- The turning core of a five-pin lock cylinder: it takes the key and drives a tailpiece behind it.
- Datum: the front face and the axis; depths run to the rear.
- Body: 12.7 mm bore, ending at 27.5 mm. In front is a 14.0 mm counterbore, 1.9 mm deep to the start of its 118° cone.
- Key: 1.9 by 8.5 mm blade, 27 mm long, its back 6.25 mm below the axis. Seen from the front, its right side is grooved 1.0 mm deep from 1.0 to 2.6 mm above the back, and 0.4 mm deep from 5.5 mm up; its left side is grooved 0.65 mm deep from 4.8 mm up.
- Pins: 2.9 mm across, at 6.27 mm and every 3.81 mm after, resting 1.5 mm below the axis.
- Behind the body: a 0.61 mm retaining clip, then a 0.46 mm shield and the tailpiece's 11.2 mm disc, 1.21 mm thick. The disc is open on one side from 3.6 mm radius outward.
- A 0.38 mm cap holds shield and disc on, and must leave through the bore when the lock is repinned.
- Torque: 1 N·m.
- 400,000 a year; rain on the face.

Turning, drilling and broaching all cut the same piece, so I choose free-cutting brass C360 with nickel plate. The barrel is 12.64 mm, for 0.06 mm of play. A 13.7 mm head with a 118° cone seats in the body and stops the plug inward.

The key's back corners reach the plug's surface, so the keyway is open along the bottom and the blade runs on the bore. It goes right through, as a broach needs. Five 3.0 mm chambers end in drill points 1.5 mm below the axis, where the pins rest.

A 0.7 mm groove just behind the body takes the clip. The end then steps down to 11.6 mm: with a 0.38 mm cap over it, it still passes the 12.7 mm bore. A second groove takes the cap's crimp.

One lug, 2.5 mm wide and 1.9 mm high, stands through shield and disc. At about 4.6 mm radius, 1 N·m puts 217 N on it, or some 40 MPa of shear.

The part in CadQuery (millimetres):

```python
"""Plug. Its axis is z, which runs forward, with y up; the front face is at z = 26, so a depth d lies at z = 26 - d."""

from math import radians, tan
import cadquery as cq

DRILL_POINT = tan(radians(31))  # height of a drill's cone over its radius
FACE_Z = 26
BODY_REAR = -1.5
BORE = 12.7
PLUG_D = BORE - 0.06
PLUG_HEAD_D = 13.7
PLUG_HEAD_H = 2
PLUG_CHAMFER = 0.5
LEAD_IN_D, LEAD_IN_Y, LEAD_IN_DEPTH = 6.4, -3.4, 0.15
CLIP_T = 0.61
PLUG_FLOAT = 0.1
CLIP_Z, GROOVE_W, GROOVE_D = BODY_REAR - CLIP_T - PLUG_FLOAT, 0.7, 11.6
STEP_Z, STEP_D, CRIMP_W, CRIMP_D = -3.1, 11.6, 1.1, 10.5
PLUG_REAR = -5
LUG_H = 1.9
LUG_ROOT = 3.6
LUG_W = 2.5
CHAMBER_D = 3
PIN_REST = -1.5
CHAMBER_DEPTH = BORE / 2 - PIN_REST - CHAMBER_D / 2 * DRILL_POINT
CODE = (4, 4, 3, 4, 6)
FIRST_CUT = 6.27
PITCH = 3.81
FIRST_DEPTH = 8.36
DEPTH_STEP = 0.58
CUTS = [(FIRST_CUT + i * PITCH, FIRST_DEPTH - (number - 1) * DEPTH_STEP) for i, number in enumerate(CODE)]
KEY_BACK = -6.25  # the blade's back runs on the bore
KEYWAY = [(-1.05, -1), (1.05, -1), (1.05, 1.1), (0.05, 1.1), (0.05, 2.5), (1.05, 2.5), (1.05, 5.6), (0.65, 5.8),
          (0.65, 8.6), (-0.4, 8.6), (-0.4, 6.1), (-1.05, 4.9)]


def drilled(d, depth):
    """The room that a drill leaves, from z = 0 down."""
    return (
        cq.Workplane("XZ")
        .polyline([(0, 0), (0, -depth - d / 2 * DRILL_POINT), (d / 2, -depth), (d / 2, 0)])
        .close()
        .revolve(360, (0, 0, 0), (0, 1, 0))
    )


def lug(play=0):
    """The plug's driving lug, on +x."""
    return (
        cq.Workplane("XY")
        .box(PLUG_D, LUG_W + 2 * play, LUG_H, centered=(False, True, False))
        .translate((LUG_ROOT - play, 0, PLUG_REAR - LUG_H))
    )


head = drilled(PLUG_HEAD_D, PLUG_HEAD_H).translate((0, 0, FACE_Z))
face = cq.Workplane("XY", origin=(0, 0, FACE_Z))
plug = (
    head
    .union(face.circle(PLUG_D / 2).extrude(STEP_Z - FACE_Z))
    .union(face.circle(STEP_D / 2).extrude(PLUG_REAR - LUG_H - FACE_Z))
    .faces("<Z or >Z").edges().chamfer(PLUG_CHAMFER)
)

for z, width, d in ((CLIP_Z, GROOVE_W, GROOVE_D), (STEP_Z - CRIMP_W, CRIMP_W, CRIMP_D)):
    plug = plug.cut(cq.Workplane("XY", origin=(0, 0, z)).circle(BORE).circle(d / 2).extrude(width))

plug = plug.cut(cq.Workplane("XY", origin=(0, 0, PLUG_REAR)).circle(BORE).extrude(-LUG_H).cut(lug()))
plug = plug.cut(cq.Workplane("XY", origin=(0, KEY_BACK, 0)).polyline(KEYWAY).close().extrude(FACE_Z, both=True))

lead_in = drilled(LEAD_IN_D, LEAD_IN_DEPTH)
chamber = drilled(CHAMBER_D, CHAMBER_DEPTH).rotate((0, 0, 0), (1, 0, 0), -90)
plug = plug.cut(lead_in.translate((0, LEAD_IN_Y, FACE_Z)))
for x, _ in CUTS:
    plug = plug.cut(chamber.translate((0, BORE / 2, FACE_Z - x)))

result = plug
```
